The upright skin of a mobile robot's removable front hood. x runs forward from the drive axis, y sideways, z up from the floor.
- Follows the skirt below it in plan: corners at (90, ±250), (278, ±250), (300, ±220) and (361, ±37).
- Joins a flat aluminium top sheet whose underside is at z 298.1.
- A laser scanner looks out beneath: stay above z 125.
- Hangs in two keyholes in the chassis wall at x 90, by buttons that M5 screws hold to the hood at y ±233, z 150. Two tongues 16 wide and 4.8 thick pass there at y ±233, just under the top sheet.
- Carries a loudspeaker at the nose, y 0, z 263: 58 square, cone 51, four M3 screws on a 48 square.
- One person lifts the hood off; it takes knocks from feet and trolleys.
- 40 a year.

Forty a year won't pay for a mould, so the plan is straight facets and the wall is one strip of 1.9 mm 5052 aluminium, laser-cut and folded at eight bends. It weighs about 0.8 kg, and the alloy bends at a radius of one thickness and welds to the top sheet.

The last bends turn 30 mm inward at x 90. These returns lie flat on the chassis wall, stiffen the free ends and take clinched M5 nuts, since the sheet is too thin for a thread. Their upper corners are cut away for the tongues.

The lower edge is at z 130, 5 mm above the scanner's limit. The nose facet is 74 mm wide, enough for the loudspeaker's 58 mm frame to lie flat behind it. One 52 mm hole would leave the loudspeaker's cone bare to fingers and trolley corners, so the sheet is its own grille: 61 holes of 4 mm, 6 mm apart, which open over a third of the cone's area. These holes and the lower edge are brushed, because hands meet them. Whoever designs the loudspeaker's mounting is asked for a 2 mm rubber gasket under its frame, 58 mm square with a 52 mm hole, to keep the moving cone off the sheet. Sheet, gasket, 1.5 mm frame and 4 mm lock nut make 9.4 mm, so the four screws are M3 x 10.

The model, in CadQuery:

```python
"""Front hood wall."""

import math
import cadquery as cq

SHEET = 1.9
PLATE = 4.76
CLEAR = {3: 3.4, 4: 4.5, 5: 5.5, 6: 6.6, 8: 9}  # ISO 273
EDGE_BREAK = 0.3  # of the large sheets' open edges, by brushing
CLINCH = {4: (5.4, 7.9, 2), 5: (6.4, 8.7, 2), 6: (8.7, 11, 4)}  # self-clinching nuts: hole, body, height
BOX_X = 90
HOOD_Y = 250
HOOD_TOP = 300
FRONT_HOOD_LOW = 130
NOSE_X = 361
FRONT_CORNERS = [(278, HOOD_Y), (300, 220), (NOSE_X, 37)]
HOOD_RETURN = 30
HOOD_BUTTON_Y = 233
HOOD_BUTTON_UP = 20
TONGUE = (24, 8)  # length ahead of the chassis wall, half width; two tongues hold the hood's top above the buttons
TONGUE_Z = HOOD_TOP - SHEET - PLATE
SPEAKER_Z = 263
GRILLE_HOLE, GRILLE_PITCH, GRILLE_RINGS = 4, 6, 4  # rings of holes round the middle one, before the loudspeaker's cone
SPEAKER_PITCH = 48
SIDES = (-1, 1)


def honeycomb(pitch, rings):
    """Evenly spaced points, in six-sided rings round the middle one."""
    steps = range(-rings, rings + 1)
    return [(pitch * (a + b / 2), pitch * b * math.sqrt(0.75)) for a in steps for b in steps if abs(a + b) <= rings]


def both_sides(half):
    """The corners of one flank, and those of the other, anticlockwise."""
    return [(x, -y) for x, y in half] + half[::-1]


def hood_wall(half, low):
    """A folded wall, z from its lower edge, with a return at each end for a button."""
    height = HOOD_TOP - SHEET - low
    wall = (
        cq.Workplane("XY")
        .polyline(both_sides([(BOX_X, HOOD_Y)] + half))
        .close()
        .extrude(height)
        .edges("|Z")
        .fillet(2 * SHEET)
        .faces("|Z")
        .shell(-SHEET)
    )
    # open between the returns
    opening = cq.Workplane("XY").box(
        2 * (BOX_X + SHEET), 2 * (HOOD_Y - HOOD_RETURN), height, centered=(True, True, False)
    )
    buttons = (
        cq.Workplane("YZ", origin=(BOX_X, 0, 0))
        .pushPoints([(s * HOOD_BUTTON_Y, HOOD_BUTTON_UP) for s in SIDES])
        .circle(CLINCH[5][0] / 2)
        .extrude(SHEET)
    )
    # for the tongues
    notch_low = TONGUE_Z - 0.5 - low
    notches = cq.Workplane("XY", origin=(0, 0, notch_low)).box(
        2 * (BOX_X + SHEET),
        2 * (HOOD_BUTTON_Y + TONGUE[1] + 0.5),
        HOOD_TOP - low - notch_low,
        centered=(True, True, False),
    )
    return wall.cut(opening).cut(buttons).cut(notches)


def make_front_hood_wall():
    speaker = cq.Workplane("YZ", origin=(NOSE_X - SHEET, 0, SPEAKER_Z - FRONT_HOOD_LOW))
    grille = speaker.pushPoints(honeycomb(GRILLE_PITCH, GRILLE_RINGS)).circle(GRILLE_HOLE / 2).extrude(SHEET)
    screws = speaker.rarray(SPEAKER_PITCH, SPEAKER_PITCH, 2, 2).circle(CLEAR[3] / 2).extrude(SHEET)
    return (
        hood_wall(FRONT_CORNERS, FRONT_HOOD_LOW)
        .cut(grille)
        .cut(screws)
        # the grille's holes are brushed too, but drawn square
        .faces("<Z")
        .edges()
        .filter(lambda e: abs(e.Length() - SHEET) > 0.01)
        .chamfer(EDGE_BREAK)  # the upper edge is welded
    )


result = make_front_hood_wall()
```
